Please design the seal between a hot-water tank's rim and the removable panel that carries its heaters and controls. The rim's opening is 138 × 302 mm, and the sealing face round it reaches out to 182 × 350 mm. Neighbouring seals start 0.3 mm beyond the long sides. The panel is 1.21 mm sheet, held by M4 screws. From the centre they are at x = ±82 with y = ±45 and ±125, and at (-83, -159), (35, -159), (83, 159) and (-35, 159). An M4 stud stands at (-82, 0). Steam at 100 °C must not reach the wiring, though the tank is vented and holds no pressure. The panel comes off for descaling. One per urn makes 1,500 a year.

Up to 118 mm of thin sheet lies between screws, and solid rubber would bow it. Closed-cell silicone sponge gives way easily, stands steam and springs back after the panel has been off. It is 2.4 mm thick and is squeezed to about 1.6 mm, which leaves some spare where the sheet is uneven.

The frame follows the sealing face, 182 × 350 mm outside and 138 × 302 mm inside, in one piece without joints to leak. The inner corners have a radius of 3 mm.

The thirteen holes are 6 mm across, so the soft sheet drops over stud and screws without catching. At least 5 mm of sponge remains beside each. A steel-rule die cuts it in one stroke.

CAD program (CadQuery, mm):

```python
"""Panel gasket."""

import cadquery as cq

SPONGE = 2.4
TANK_D = 350
FLANGE = 24
RAIL_W = 52
OPEN_Y = TANK_D / 2 - FLANGE
HOOD_X = 95
PANEL_X = 91
RAIL_SCREWS = [(x, y) for x in (-82, 82) for y in (-125, -45, 45, 125)]
END_SCREWS = [(-83, -159), (35, -159), (83, 159), (-35, 159)]  # draw the panel's ends onto the rim
PANEL_SCREWS = RAIL_SCREWS + END_SCREWS
TANK_BOND = (-82, 0)
window_x = HOOD_X - RAIL_W / 2
holes = [*PANEL_SCREWS, TANK_BOND]

window = (
    cq.Workplane("XY")
    .rect(2 * window_x, 2 * OPEN_Y)
    .extrude(SPONGE)
    .edges("|Z")
    .fillet(3)
)

result = (
    cq.Workplane("XY")
    .rect(2 * PANEL_X, TANK_D)
    .extrude(SPONGE)
    .cut(window)
    .cut(cq.Workplane("XY").pushPoints(holes).circle(3).extrude(SPONGE))
)
```
